A vertical stainless vacuum shell, 306 mm outside with a 3 mm wall, needs a horizontal branch to its side port. Take the crossing of the two axes as datum. The shell has an elliptical opening, 258.3 mm wide and 272.3 mm high at the inner face and seen along the branch, its edge square to the wall; the port flange has a 254.6 mm socket whose floor is 257 mm from the datum. Keep at least 240 mm clear for gas. The inside is at high vacuum and the outside at atmosphere, with baking at 100 °C, and the seam at the shell must allow full fusion. The maker cannot pull a collar from the shell. Plan for 120 a year.

The opening is larger than the tube, so the branch can bring its own piece of shell wall. I draw it from 304 sheet as a cup with a saddle-shaped foot, cut out the bottom, and mill the foot's rim to an ellipse of 258 by 272 mm at the inner face. It lies flush in the opening with a gap of 0.15 mm at the top and bottom, growing to 0.3 mm at the sides, where the shell's wall slants to the branch.

The seam is then a butt joint in the shell's wall instead of a fillet in the corner, and can be fused right through.

The tube is 254 mm outside with a 3 mm wall, leaving a 248 mm bore, and ends at 257 mm on the socket's floor. The root has an 8 mm radius outside and 11 mm inside, which keeps the nominal wall even through the bend.

Drawing may thin the deep ears of the saddle. The first pieces need measuring there.

CAD program (FreeCAD, mm):

```python
"""Side tube."""

import math

import FreeCAD as App
import Part
from FreeCAD import Vector

PORT = 266  # axis crossing to each port face
CF_TUBE_Z = 9  # the tube ends this far under the face
WALL, TUBE_D, SHELL_D = 3, 254, 306
SHELL_BORE = SHELL_D - 2 * WALL
BLEND_R = 8  # round the root of the side tube
OPENING_W, OPENING_H = 258, 272  # the butt seam round that blend
SOCKET = 3  # depth of the weld sockets
SEAT_RING_Z = 110
SEAT_RIM_T = 6
TOP_Z = 456
SHELL_Z = SEAT_RING_Z + SEAT_RIM_T
SHELL_L = TOP_Z + SOCKET - SHELL_Z
SIDE_L = PORT - CF_TUBE_Z


def tee(inset, reach, height=SHELL_L):
    """Shell and side tube as one blended solid about the crossing of their axes, inset from their outside."""
    shell = Part.makeCylinder(SHELL_D / 2 - inset, height, Vector(0, 0, -height / 2))
    shell.rotate(Vector(0, 0, 0), Vector(0, 0, 1), 180)  # seam away from the side tube
    side = Part.makeCylinder(TUBE_D / 2 - inset, reach)
    side.rotate(Vector(0, 0, 0), Vector(1, 1, 1), 120)  # z to x, x to y
    solid = shell.fuse(side).removeSplitter()
    root = [e for e in solid.Edges if isinstance(e.Curve, Part.BSplineCurve)]
    return solid.makeFillet(BLEND_R + inset, root)


def opening():
    """The side opening of the shell about the same point, its edge square to the wall."""
    near, spread, count = 60, 5, 120
    points = []
    for i in range(count):
        t = 2 * math.pi * i / count
        y = OPENING_W / 2 * math.cos(t)
        z = OPENING_H / 2 * math.sin(t)
        x = math.sqrt((SHELL_BORE / 2) ** 2 - y**2)
        # Slide each point of the seam along its shell radius to the plane x = near
        points.append(Vector(near, near * y / x, z))
    curve = Part.BSplineCurve()
    curve.interpolate(points, PeriodicFlag=True)
    inner = curve.toShape()
    radial = App.Matrix()
    radial.scale(Vector(spread, spread, 1))
    outer = inner.transformGeometry(radial)
    return Part.makeLoft([Part.Wire(inner.Edges), Part.Wire(outer.Edges)], True, True)


# Drawn with a saddle foot that lies flush in the shell's opening, in place of a collar pulled from the shell
tube = tee(0, SIDE_L).cut(tee(WALL, SIDE_L))
tube = tube.common(opening())

result = tube
Part.show(result)
```
